Each of a drone's two satellite antennas stands on a hollow mast, and this part closes the mast's top and carries the antenna. Seen from the antenna's axis, the mast's top is a box from 73.8 mm inboard to 21.8 mm outboard, 21.8 mm to each side and 26 mm high, with holes for 2.2 mm screws in both sides, 50 and 15 mm inboard and 9 mm below its top. The antenna, 26 mm across and 19 g, screws onto a coaxial socket with a 6.35 mm thread that comes up from inside, 9 mm long including the panel and a 1.6 mm nut. The lead inside must stay reachable, signals must not be shadowed, and rain must run off; twenty a year.

The head is a cap that slips over the mast from above, so rain runs down past the joint instead of into it. Lifting it off bares the socket and its lead.

It is sintered in PA12, which doesn't screen the antenna as metal or carbon would. The load is only a 19 g antenna, so walls and roof are 2 mm. That roof also leaves 9 - 2 - 1.6 = 5.4 mm of the socket's thread for the antenna.

Inside it measures 96 x 44 x 26 mm, 0.2 mm a side more than the mast's top, which sintered faces need to slide together. Outside it is 100 x 48 x 28 mm, with upright edges rounded to 1 mm.

The socket has a 6.5 mm hole, 24 mm from the outer end. Two 2.5 mm holes in each side let the screws pass freely and bite only in the mast.

CAD program (CadQuery, mm):

```python
"""Mast head. A cap over the top of the mast; x is measured outboard from the drone's middle, with the antenna's axis at 307, y from the mast's middle and z up from the drone's deck."""

import cadquery as cq

MAST_W = 48
HEAD_IN, HEAD_OUT, HEAD_LOW, HEAD_TOP, MAST_WALL = 231, 331, 102, 130, 2
HEAD_SCREWS, HEAD_SCREW_Z = (257, 292), 119
ANTENNA_X = 307
SMA_D = 6.35

length = HEAD_OUT - HEAD_IN
base = cq.Workplane("XY", origin=((HEAD_IN + HEAD_OUT) / 2, 0, HEAD_LOW))

cavity = base.rect(length - 2 * MAST_WALL, MAST_W - 2 * MAST_WALL).extrude(HEAD_TOP - MAST_WALL - HEAD_LOW)
antenna_hole = (
    cq.Workplane("XY", origin=(ANTENNA_X, 0, HEAD_LOW))
    .circle((SMA_D + 0.15) / 2)
    .extrude(HEAD_TOP - HEAD_LOW)
)
screw_holes = (
    cq.Workplane("XZ")
    .pushPoints([(x, HEAD_SCREW_Z) for x in HEAD_SCREWS])
    .circle(2.5 / 2)
    .extrude(MAST_W, both=True)
)

head = (
    base.rect(length, MAST_W)
    .extrude(HEAD_TOP - HEAD_LOW)
    .edges("|Z")
    .fillet(1)
    .cut(cavity)
    .cut(antenna_hole)
    .cut(screw_holes)
)

result = head
```
